Under a camera dolly, this arm swings out on a vertical pivot pin of 15.8 mm and holds a screw foot 515 mm from the pivot, to stop a tall column from tipping. In the worst case the whole loaded machine, 1550 N, stands on that foot. The arm then bears upward against a fixed plate whose edge is 79 mm from the pivot, and the pivot holds its inner end up. The foot's thread is in a steel block 30 mm square, welded to the arm's end. Stowed or swinging, the arm has 40 mm of height under the plate, and a fixed wall stands 30 mm beside the pivot's axis. Fifty are needed a year.

Bending at the plate's edge settles the section: 1550 N × (515 − 79) mm = 676 N m. A square tube of 35 × 35 × 3 mm has a modulus of about 3.57 cm³, so it sees 189 MPa. In S355 that leaves a factor of 1.9, and 35 mm fits the height.

The arm is sawn from stock tube. The outer cut is 500 mm from the pivot, so the 30 mm block butts against it with its thread at 515 mm. Behind the pivot the tube runs on for 18 mm. Its corner then swings on a radius of 25 mm and clears the wall by 5.

A 16 mm hole goes through both walls for the pivot, with 0.2 mm of play. It is the only hole, and it lies away from the highest bending. The cut edges are broken by 0.2 mm, because people handle the arm.

CAD program (build123d, mm):

```python
"""Side outrigger."""

from functools import cache
from math import cos, radians, sin
from build123d import *

RIGGER_W, RIGGER_WALL, RIGGER_R, EDGE_BREAK = 35, 3, 4, 0.2
SWING_L = 515
SWING_TAIL = 18
SWING_PIN_D = 16
SHOE_W = 30
DRILL_POINT = 0.3  # height of a 118 degree point, in diameters
UP = Rot(0, 0, 0)


def at(way, *points):
    return [Pos(*p) * way for p in points]


def bore_out(places, *steps):
    """Holes that go in along -z of each place; steps are (diameter, depth) from the mouth inward."""
    rim = [(0, 0, 0), *((d / 2, 0, -depth) for d, depth in steps), *([(0, 0, -steps[-1][1])] if steps[-1][0] else [])]
    tool = Solid.revolve(Face(Wire.make_polygon(rim)), 360, Axis.Z)
    with Locations(*places):
        add(tool, mode=Mode.SUBTRACT)


def drill(places, d, depth, blind=False):
    bore_out(places, (d, 0), (d, depth), *[(0, depth + DRILL_POINT * d)] * blind)


def square_tube(side, wall, r, start, end, bevel=0):
    """Along x, with the edges of both cuts broken; a bevel cuts its start back below."""
    with BuildPart() as tube:
        with BuildSketch(Plane.YZ.offset(start - side)):
            RectangleRounded(side, side, r)
            RectangleRounded(side - 2 * wall, side - 2 * wall, r - wall, mode=Mode.SUBTRACT)
        extrude(amount=end - start + side)
        split(bisect_by=Plane((start, 0, 0), z_dir=(cos(radians(bevel)), 0, sin(radians(bevel)))))
        cuts = tube.faces().sort_by(Axis.X)
        fillet(cuts[0].edges() + cuts[-1].edges(), EDGE_BREAK)
    return tube.part


@cache
def make_side_outrigger():
    """The origin is on its pivot; the foot is at -x."""
    with BuildPart() as tube:
        add(square_tube(RIGGER_W, RIGGER_WALL, RIGGER_R, SHOE_W / 2 - SWING_L, SWING_TAIL))
        drill(at(UP, (0, 0, RIGGER_W / 2)), SWING_PIN_D, RIGGER_W)
    return tube.part


result = make_side_outrigger()
```
